- Lifts one corner of a 70 g quadcopter; turns anticlockwise seen from above.
- 20,000 a year, plus spares. Users break them often and must be able to fit a new one without dismantling anything.
- Datum: the motor's seat, a 4 mm disc facing up. A plain 1.5 mm steel shaft stands 5.0 mm above it.
- Needed: 1.05 N of thrust at 50,000 rpm, from 7.2 mN m of motor torque.
- Nothing may reach beyond 32 mm from the axis.
- It must not slip or fly off at full torque, and it hits walls and grass.

Torque, not room, limits the diameter. At a given speed torque grows with the fifth power of diameter, so a 64 mm propeller of this shape would need over four times as much. Four blades reach 23.8 mm from the axis, with a pitch near 28 mm.

Tough polycarbonate takes the knocks, and moulding suits the number. Square to their faces, blades are 1.1 to 1.3 mm thick with 0.6 to 0.7 mm edges, so that the mould fills; the program gives these upright, as 1.15 to 1.5 mm and 0.7 mm. At full speed a blade of 0.16 g, centred 13 mm out, pulls with about 57 N on 8 mm² near its root, or 7 MPa. A 0.5 mm blend removes the notch there.

The hub pushes on. Its 1.6 mm bore has four slim ribs with lands on a 1.40 mm circle, +0.065/0, so it is always 0.035 to 0.1 mm tight and only the ribs grip. A lead-in starts the shaft. The 9.6 mm hub is hollow below, with four ribs from boss to wall, to avoid a thick lump. Pull-off force and slip torque need a test on first mouldings.

The model, in CadQuery:

```python
"""Propeller CCW."""

import math
import cadquery as cq

SHAFT_D = 1.5
BLADES, BLADE_GAP_AT = 4, 54  # degrees from a blade's axis to the gap between two roots
HUB_D, HUB_H, SPINNER_D, SPINNER_TOP, HUB_ROUND = 9.6, 6.1, 3.8, 8.1, 0.6
SPINNER_FOOT, SPINNER_STEP = (7.6, 6.8), 0.2  # diameter and height of the ledge that the cone rises from
SPINNER_HOLE = 1.15
HUB_WALL, HUB_BOSS_D, HUB_RIB = 1, 4, 0.9
PROP_BORE, BORE_DEPTH = SHAFT_D + 0.1, 6.1  # it leaves the ribs room to crush round the 1.5 mm shaft
CRUSH_RIBS, CRUSH_BORE = 4, SHAFT_D - 0.1  # ribs in the bore, in line with those of the hub, which alone centre and grip the shaft
CRUSH_RIB_W, CRUSH_RIB_H = 0.15, 0.2  # each is a slim wedge whose point is cut back to a land
CAMBER, BLADE_EDGE = 0.05, 0.7  # blades and their edges are as thick as polycarbonate needs to fill the mould
ROOT_BLEND, EDGE_ROUND = 0.5, 0.25  # half the wall, all round each blade's root and in the hub's hollow; the blend runs over the blade's rounded edges
BLADE = [(3.4, 3.0, 5.0, -2.4, 0.6, 1.5), (6.4, 4.8, 5.1, -2.1, 0.8, 1.5), (9.4, 5.4, 4.6, -1.8, 1.1, 1.4), (12.5, 5.2, 3.9, -1.5, 1.4, 1.3),
         (16, 4.6, 3.3, -1.3, 1.6, 1.25), (20, 3.7, 2.8, -1.4, 1.7, 1.15), (23.6, 2.7, 2.6, -1.7, 1.8, 1.15)]


def turned(profile):
    """The solid that (radius, z) points sweep about z."""
    return cq.Workplane("XZ").polyline(profile).close().revolve(360, (0, 0, 0), (0, 1, 0))


def join_around(body, tool, count):
    """The body with count copies of the tool joined to it, evenly spaced about z."""
    for i in range(count):
        body = body.union(tool.rotate((0, 0, 0), (0, 0, 1), 360 / count * i))
    return body


def blade_line(station, rise):
    """Leading edge, middle and trailing edge of a blade section: rise 1 on its back, -1 on its face, 0 midway between them."""
    _, lead, lead_z, trail, trail_z, thick = station
    crown = (lead_z + trail_z) / 2 + CAMBER * math.hypot(lead - trail, lead_z - trail_z)
    return [(lead, lead_z + rise * BLADE_EDGE / 2), ((lead + trail) / 2, crown + rise * thick / 2), (trail, trail_z + rise * BLADE_EDGE / 2)]


def blade_section(station):
    back, face = blade_line(station, 1), blade_line(station, -1)
    outline = (
        cq.Workplane("YZ")
        .workplane(offset=station[0])
        .moveTo(*back[0])
        .threePointArc(back[1], back[2])
        .lineTo(*face[2])
        .threePointArc(face[1], face[0])
        .close()
        .val()
    )
    return outline.fillet2D(EDGE_ROUND, outline.Vertices())


def hub_hollow():
    """The room in the hub, open below, between the wall, the boss and four ribs."""
    wall, boss = HUB_D / 2 - HUB_WALL, HUB_BOSS_D / 2
    rib = (
        cq.Workplane("YZ")
        .polyline([(-HUB_RIB / 2, 0), (HUB_RIB / 2, 0), (HUB_RIB / 2 + 0.08, SPINNER_TOP), (-HUB_RIB / 2 - 0.08, SPINNER_TOP)])
        .close()
        .extrude(HUB_D, both=True)
    )
    return (
        turned([(boss - 0.06, 0), (wall + 0.06, 0), (wall - 0.04, HUB_H - 0.6), (boss + 0.06, SPINNER_TOP - 1.3)])
        .cut(rib)
        .cut(rib.rotate((0, 0, 0), (0, 0, 1), 90))
        .edges()
        .filter(lambda e: e.Center().z > 1)
        .fillet(ROOT_BLEND)
    )


def make_propeller_ccw():
    """It turns anticlockwise from above."""
    blade = cq.Workplane(obj=cq.Solid.makeLoft([blade_section(station) for station in BLADE]))

    bore, r, foot, ledge = PROP_BORE / 2, HUB_D / 2, SPINNER_FOOT[0] / 2, SPINNER_FOOT[1]
    prop = (
        turned([(bore, 0), (r + 0.03, 0), (r - 0.03, HUB_H), (foot + 0.2, ledge), (foot, ledge), (foot - 0.05, ledge + SPINNER_STEP), (SPINNER_D / 2, SPINNER_TOP),
                (SPINNER_HOLE / 2, SPINNER_TOP), (SPINNER_HOLE / 2, BORE_DEPTH), (bore, BORE_DEPTH - 0.3)])
        .rotate((0, 0, 0), (0, 0, 1), BLADE_GAP_AT)
        .edges("%CIRCLE")
        .filter(lambda e: e.radius() > r - 0.1 and e.Center().z > 1)
        .fillet(HUB_ROUND)
    )
    prop = (
        join_around(prop, blade, BLADES)
        .edges("%BSPLINE")
        .filter(lambda e: math.hypot(e.Center().x, e.Center().y) < r + 0.1)
        .fillet(ROOT_BLEND)
    )

    crush_rib = (
        cq.Workplane("XY")
        .polyline([(bore - CRUSH_RIB_H, 0), (bore, -CRUSH_RIB_W / 2), (bore, CRUSH_RIB_W / 2)])
        .close()
        .extrude(BORE_DEPTH)
        .cut(cq.Workplane("XY").circle(CRUSH_BORE / 2).extrude(BORE_DEPTH))
    )
    prop = join_around(prop, crush_rib, CRUSH_RIBS)
    prop = prop.cut(turned([(0, 0), (bore + 0.3, 0), (bore - 0.2, 0.5), (0, 0.5)]))  # lead-in
    return prop.cut(hub_hollow())


result = make_propeller_ccw()
```
